- A plate that marks and protects the place on a robot's skin behind which a drive wheel turns. It is the widest point of the base, so it meets door frames first.
- Datum: a point on the skin 136 mm above the floor. The skin is flat there and leans 5°, its foot outward.
- The flat field is 256 mm wide, with a half-round top of 128 mm radius about the datum. It runs straight down to the skin's lower edge, 38 mm above the floor.
- The skin is painted ABS, 2.65 mm thick, and must not be pierced.
- Stand out by no more than 8 mm; stay at least 25 mm above the floor.
- Load: scuffs and light knocks only. Indoors.
- Two a robot, 300 a year.

Since the skin may not be pierced, the cover is bonded on, and ABS on ABS expands alike in warm rooms. A bond on paint holds no better than the paint, so the skin is sanded bare under the cover first. It is milled from flat sheet: the seat is flat, so nothing has to be formed and no tool is needed for 300 a year.

The outline is a disc of 256 mm, which fills the round top of the field. A straight cut 106 mm below the centre ends it about 30 mm above the floor, so its lowest 8 mm hang free below the skin and only the rest is bonded. The sheet is 5 mm thick, within the 8 mm allowed, and stiffens the thin skin where knocks land.

A round recess of 24 mm and three radial grooves, 72 × 10 mm, make it read as a wheel. They are 1.5 mm deep, so 3.5 mm remains beneath them. Then it is painted, all but its back.

CAD program (build123d, mm):

```python
"""Wheel cover. The origin is the datum, on the cover's back; x points down the skin and z outward."""

import math
from build123d import *

def sin(a):
    return math.sin(math.radians(a))


def cos(a):
    return math.cos(math.radians(a))


POD_Z = 136
POD_R = 128
CUT = Mode.SUBTRACT


def outline(*corners):
    """A sketch through corners (u, v), or (u, v, radius) where they are rounded."""
    spots = [Vector(c[0], c[1]) for c in corners]
    turns = []
    for k, (p, corner) in enumerate(zip(spots, corners)):
        r = corner[2] if len(corner) > 2 else 0
        a, b = (spots[k - 1] - p).normalized(), (spots[(k + 1) % len(spots)] - p).normalized()
        half = a.get_angle(b) / 2
        turns.append([p + a * (r * cos(half) / sin(half)), p + (a + b).normalized() * (r / sin(half) - r), p + b * (r * cos(half) / sin(half))] if r else [p])
    return joined(turns)


def joined(turns):
    with BuildSketch(mode=Mode.PRIVATE) as sketch:
        with BuildLine():
            for turn, following in zip(turns, turns[1:] + turns[:1]):
                if len(turn) == 3:
                    ThreePointArc(*turn)
                if (turn[-1] - following[0]).length > 1e-4:
                    Line(turn[-1], following[0])
        make_face()
    return sketch.sketch


def oblong(u0, u1, v0, v1, r=0):
    return outline((u0, v0, r), (u1, v0, r), (u1, v1, r), (u0, v1, r))


def discs(d, *spots):
    with BuildSketch(mode=Mode.PRIVATE) as sketch:
        with Locations(*(spots or [(0, 0)])):
            Circle(d / 2)
    return sketch.sketch


def slot(length, width, *spots):
    with BuildSketch(mode=Mode.PRIVATE) as sketch:
        with Locations(*spots):
            SlotOverall(max(length, width), min(length, width), rotation=90 * (width > length))
    return sketch.sketch


def on(axis, at, sketch):
    """The sketch square to an axis: its u and v are y and z on x, x and z on y, x and y on z."""
    return {"x": Plane.YZ.offset(at), "y": Plane.XZ.offset(-at), "z": Plane.XY.offset(at)}[axis] * sketch


def prism(axis, start, end, sketch, mode=Mode.ADD):
    """Extrudes the sketch along an axis from one coordinate to another."""
    return extrude(on(axis, min(start, end), sketch), abs(end - start), dir=[float(axis == a) for a in "xyz"], mode=mode)


def holes(axis, start, end, d, *spots):
    prism(axis, start, end, discs(d, *spots), CUT)


with BuildPart() as cover:
    prism("z", 0, 5, discs(2 * POD_R))
    prism("z", 0, 5, oblong(POD_Z - 30, 200, -200, 200), CUT)
    holes("z", 3.5, 5, 24)
    with Locations((0, 0, 3.5)), PolarLocations(68, 3, start_angle=60):
        add(prism("z", 0, 2, slot(72, 10, (0, 0)), Mode.PRIVATE), mode=CUT)

result = cover.part
```
